Grippers bolt to this part, the rotating end of a 3 kg robot, so its outer face follows ISO 9409-1-31.5-4-M5: four M5 on Ø31.5, a Ø5 pin hole on the same circle, a Ø20 recess and a Ø40 spigot. The reducer's output offers a Ø30 × 2 mm recess, whose floor has six M3 threads, 8.5 mm deep, on Ø13 and a slip-fit hole for a Ø4 dowel at radius 11, midway between two of them. Counted from that floor, the outer face lies at 26 mm, a lip seal runs on Ø30 from 3 to 10 mm, and a fixed housing with a Ø31 bore surrounds the part up to 15.5 mm, opening to Ø41 beyond. A Ø3 gauge pin comes in radially at 12.8 mm, 15° anticlockwise from the dowel as seen from the outer face. Torque peaks at 23 N m; 300 a year.

Turned C45, blackened, gives the seal a harder surface than aluminium would, and strong threads for tools that are changed often.

The shank is Ø30 for 16 mm: its end centres in the reducer, and the seal runs on the same diameter. The Ø40 head is 10 mm thick. The M5 threads are 6.5 mm deep and their drill ends about 1 mm before the head's back, so they stay closed to the seal's side.

The Ø20 recess is 8 mm deep. Six M3 heads lie on its floor and leave 5 mm for a tool's pilot. The screws pass 18 mm of steel, so an M3 × 25 has 7 mm in the reducer.

Screws on so small a circle grip weakly, so a Ø4 dowel is pressed in at radius 11. If it took all 23 N m, it would carry 2.1 kN, or 166 MPa in shear.

The part in build123d (millimetres):

```python
"""Tool flange."""

from math import cos, radians, sin, tan
from typing import NamedTuple
from build123d import *

FLANGE_REACH = 100  # wrist centre to the tool flange
LEAD_IN = 0.5
THREAD = {2.5: 0.45, 3: 0.5, 4: 0.7, 5: 0.8, 6: 1, 8: 1.25, 10: 1.5, 14: 2}
TAP_DRILL = {2.5: 2.05, 3: 2.5, 4: 3.3, 5: 4.2, 6: 5, 8: 6.8, 10: 8.5, 14: 12}
CLEARANCE = {2.5: 2.9, 3: 3.4, 4: 4.5, 5: 5.5, 6: 6.6, 8: 9, 10: 11, 14: 15.5}
DRILL_POINT, JIG_POINT = tan(radians(20)), tan(radians(31))  # drills of 140 degrees on the machines, and of 118 in a jig
REAM_TIGHT = -0.02
REAM_LOOSE = 0.03


def on_z(z, way=1, x=0, y=0):
    return Plane((x, y, z), x_dir=(1, 0, 0), z_dir=(0, 0, way))


def polar(r, angle):
    return r * cos(radians(angle)), r * sin(radians(angle))


def circle_of(count, d, start=0):
    return [polar(d / 2, start + 360 * k / count) for k in range(count)]


class Holes(NamedTuple):
    """A pattern of holes that start on a face, whose z points out of the metal."""

    face: Plane
    points: list
    d: float
    depth: float
    kind: str = "plain"  # or "tapped", "reamed"
    blind: bool = False
    sink: tuple = (0, 0)  # counterbore: diameter, depth
    on_to: float = 0  # where the drill goes on beyond the thread, as a passage
    point: float = DRILL_POINT

    @property
    def drill(self):
        return TAP_DRILL[self.d] if self.kind == "tapped" else self.d

    @property
    def drilled(self):
        """Depth of the drill's full diameter."""
        spare = {"plain": 0, "tapped": 2 * THREAD.get(self.d, 0), "reamed": 1}[self.kind]
        return max(self.depth + spare * self.blind, self.on_to)

    @property
    def from_behind(self):
        """The same through holes, as seen from the face where they come out."""
        behind = Plane(self.face.origin - self.face.z_dir * self.depth, self.face.x_dir, -self.face.z_dir)
        return self._replace(face=behind, points=[(x, -y) for x, y in self.points], sink=(0, 0))

    def spot_faced(self, d, height=3):
        """With a flat seat cut into the skin round each hole."""
        return self._replace(face=self.face.offset(height), depth=self.depth + height, sink=(d, height))

    @property
    def seats(self):
        """Where the screws' heads bear."""
        return [self.face.location * Pos(x, y, -self.sink[1]) for x, y in self.points]


def clear(face, points, size, depth, sink=(0, 0)):
    return Holes(face, points, CLEARANCE[size], depth, sink=sink)


def tapped(face, points, size, depth, blind=True):
    return Holes(face, points, size, depth, "tapped", blind)


def reamed(face, points, d, depth, blind=True):
    return Holes(face, points, d, depth, "reamed", blind)


def radial(r, angle, z):
    """A face on a drum about z, which looks outward."""
    return Plane((*polar(r, angle), z), x_dir=(0, 0, 1), z_dir=(*polar(1, angle), 0))


class Reducer(NamedTuple):
    """A closed unit. Its flange seats on z = 0 and its output looks along +z."""

    ratio: int
    case: list  # (diameter, from, to) of body, flange and neck
    bolts: list
    screw: float
    output: tuple  # diameter, from, face
    output_bolts: list
    output_screw: float
    shaft: tuple  # input: diameter, from, to

    @property
    def body(self):
        return self.case[0][0]

    @property
    def back(self):
        return self.case[0][1]

    @property
    def holes(self):
        low, high = self.case[1][1:]
        return clear(on_z(high) if high > 0 else on_z(low, -1), self.bolts, self.screw, high - low)


J6_REDUCER = Reducer(80, [(54, -33, 0), (69, 0, 8), (42, 8, 10)], circle_of(8, 61, 22.5), 3, (36, -4, 11), circle_of(6, 13), 3, (14, -29, -3))
J6_RECESS = 2
J6_DOWEL = [polar(11, 30)]
WRIST_FRONT = -65
NOSE_SEAL = (30, 42, 7)
TOOL_D, TOOL_HEAD, TOOL_RECESS = 40, 10, (20, 8)
TOOL_L = FLANGE_REACH + WRIST_FRONT - J6_REDUCER.output[2] + J6_RECESS
TOOL_TAPS = tapped(on_z(TOOL_L), circle_of(4, 31.5, 45), 5, 6.5)
TOOL_PIN = reamed(on_z(TOOL_L), [(0, 15.75)], 5, 6)
TOOL_HOLES = clear(on_z(TOOL_L - TOOL_RECESS[1]), J6_REDUCER.output_bolts, 3, TOOL_L - TOOL_RECESS[1])
TOOL_DOWEL = reamed(on_z(0, -1), [(x, -y) for x, y in J6_DOWEL], 4 + REAM_TIGHT, 6)._replace(point=JIG_POINT)
J6_ZERO, J6_ZERO_D = (45, 13.8), 3 + REAM_LOOSE  # angle, and height from the fixed housing's back, which lies 1 below z = 0
TOOL_ZERO = reamed(radial(NOSE_SEAL[0] / 2, J6_ZERO[0], J6_ZERO[1] - 1), [(0, 0)], J6_ZERO_D, 3)._replace(point=JIG_POINT)


def outline(points):
    """A face through the corners (x, y); a third number rounds that corner."""
    with BuildSketch() as sketch:
        Polygon(*[p[:2] for p in points], align=None)
        for x, y, radius in (p for p in points if len(p) == 3):
            fillet(sketch.vertices().sort_by_distance((x, y, 0))[0], radius)
    face = sketch.sketch.face()
    return face if face.normal_at().Z > 0 else -face


def spin(section, at=Plane.XY, mode=Mode.ADD):
    """Revolves the half section (radius, height) about the plane's normal."""
    revolve(at.location * Plane.XZ.location * outline(section), Axis(at.origin, at.z_dir), mode=mode)


def drill(*patterns):
    for holes in patterns:
        r, core, (sink, sunk) = holes.d / 2, holes.drill / 2, holes.sink
        section = [(0, 0)] + ([(sink / 2, 0), (sink / 2, -sunk), (r, -sunk)] if sunk else [(r, 0)])
        if holes.blind:
            step = [(r, -holes.depth), (core, -holes.depth)] if holes.kind == "tapped" else []
            section += step + [(core, -holes.drilled), (0, -holes.drilled - core * holes.point)]
        else:
            section += [(r, -holes.depth), (0, -holes.depth)]
        tool = Solid.revolve(Plane.XZ.location * outline(section), 360, Axis.Z)
        add([holes.face.location * Pos(x, y) * tool for x, y in holes.points], mode=Mode.SUBTRACT)


def turned(outside, inside):
    """Revolves a ring from the (radius, z) corners of its outside and of its bore, each listed upward."""
    spin(outside + inside[::-1])


def edge(r, z, across, along, size=LEAD_IN):
    """A chamfered corner as two points, in rising z. across: -1 on an outside, 1 in a bore; along: 1 on a lower end, -1 on an upper."""
    return [(r + across * size, z), (r, z + along * size)][::along]


def low_edge(d, z, size=LEAD_IN):
    return edge(d / 2, z, -1, 1, size)


def high_edge(d, z, size=LEAD_IN):
    return edge(d / 2, z, -1, -1, size)


def high_mouth(d, z, size=LEAD_IN):
    return edge(d / 2, z, 1, -1, size)


TOOL_SECTION = ([*low_edge(NOSE_SEAL[0], 0, 1), (NOSE_SEAL[0] / 2, TOOL_L - TOOL_HEAD), (TOOL_D / 2, TOOL_L - TOOL_HEAD), *high_edge(TOOL_D, TOOL_L)],
                [(0, 0), (0, TOOL_L - TOOL_RECESS[1]), (TOOL_RECESS[0] / 2, TOOL_L - TOOL_RECESS[1]), *high_mouth(TOOL_RECESS[0], TOOL_L)])

with BuildPart() as flange:
    turned(*TOOL_SECTION)
    drill(TOOL_TAPS, TOOL_PIN, TOOL_HOLES, TOOL_DOWEL, TOOL_ZERO)

result = flange.part
```
